Two parallel shafts in a robot's wrist, 92 mm apart, must turn at the same speed in opposite directions, at up to 3,930 rpm and 30 N m, in grease; one of these gears sits on each, which makes 800 a year. Outward from the face of the shaft's ball bearing, whose inner ring is 23 mm across, the shaft is a hexagon of 13.9 mm across flats that ends at 18.7 mm, with an M6 thread in its end. Fixed screw heads stand 5 mm above the bearing's face, out to 35 mm from the axis; a lid lies at 26 mm, the end screw and washer need 5 mm below it, and the case wall comes within 50 mm of the axis.

Equal speeds at 92 mm mean a pitch diameter of 92 mm for both gears. Module 2 gives 46 teeth and a tip diameter of 96 mm, which leaves 2 mm to the wall.

The teeth take 30 / 0.046 = 650 N. That hardly bends them, but over 13 mm of width it presses the flanks with about 490 MPa, near what untreated steel bears for long. So I use 16MnCr5, hobbed and case-hardened.

The toothed disc has to pass over the screw heads, so a hub 6 mm high lifts it 1 mm clear of them. The hub is 22 mm across: it presses on the bearing's inner ring only. Its end is ground square to the axis, since it is clamped against that ring, which turns with it, and sets how true the teeth run. The whole gear is 19 mm high, 0.3 mm more than the shaft, so the end washer clamps the gear and not the shaft. A broached 14 mm hexagon carries the torque, with nearly 3 mm of hub outside its corners.

The model, in CadQuery:

```python
"""Wrist spur. z = 0 is the outer face, under the end washer; z runs inward, to the bearing's face at 19."""

import math
import cadquery as cq

WRIST_MODULE = 2
SPUR_TEETH = 46
BACKLASH = 0.05
J6_HEX = 14
SPUR_R = WRIST_MODULE * (SPUR_TEETH + 2) / 2


def flank(module, teeth, root, tip):
    """One side of the gap between two involute teeth, as (radius, half its angle)."""
    pitch, pressure = module * teeth / 2, math.radians(20)
    base = pitch * math.cos(pressure)
    involute = lambda r: math.tan(a := math.acos(min(1, base / r))) - a
    start = max(base, pitch - root * module)
    radii = [start + (pitch + tip * module - start) * k ** 1.5 for k in (0, 0.25, 0.5, 0.75, 1)]
    return [(r, (math.pi * module / 2 + BACKLASH) / 2 / pitch - involute(pitch) + involute(r)) for r in radii]


def spur_gaps(module, teeth, low, high):
    """What the hob takes out; one gap lies toward +x."""
    side = [(r * math.cos(a), r * math.sin(a)) for r, a in flank(module, teeth, 1.25, 1.25)]
    other = [(x, -y) for x, y in side]
    gap = (
        cq.Workplane("XY")
        .workplane(offset=low)
        .moveTo(*side[0])
        .spline(side[1:], includeCurrent=True)
        .lineTo(*other[-1])
        .spline(other[-2::-1], includeCurrent=True)
        .close()
        .extrude(high - low)
        .val()
    )
    return cq.Workplane("XY").polarArray(0, 0, 360, teeth).eachpoint(lambda loc: gap.moved(loc))


blank = (
    cq.Workplane("XY")
    .circle(SPUR_R)
    .extrude(13)
    .edges("%CIRCLE")
    .chamfer(0.5)
    .faces(">Z")
    .workplane(origin=(0, 0, 13))
    .circle(11)
    .extrude(6)
    .faces(">Z")
    .edges()
    .chamfer(0.5)
)

# J6_HEX is across the flats; the corners lie on the x axis
socket = (
    cq.Workplane("XY")
    .workplane(offset=-1)
    .polygon(6, J6_HEX / math.cos(math.radians(30)))
    .extrude(21)
)

result = blank.cut(spur_gaps(WRIST_MODULE, SPUR_TEETH, -1, 14)).cut(socket)
```
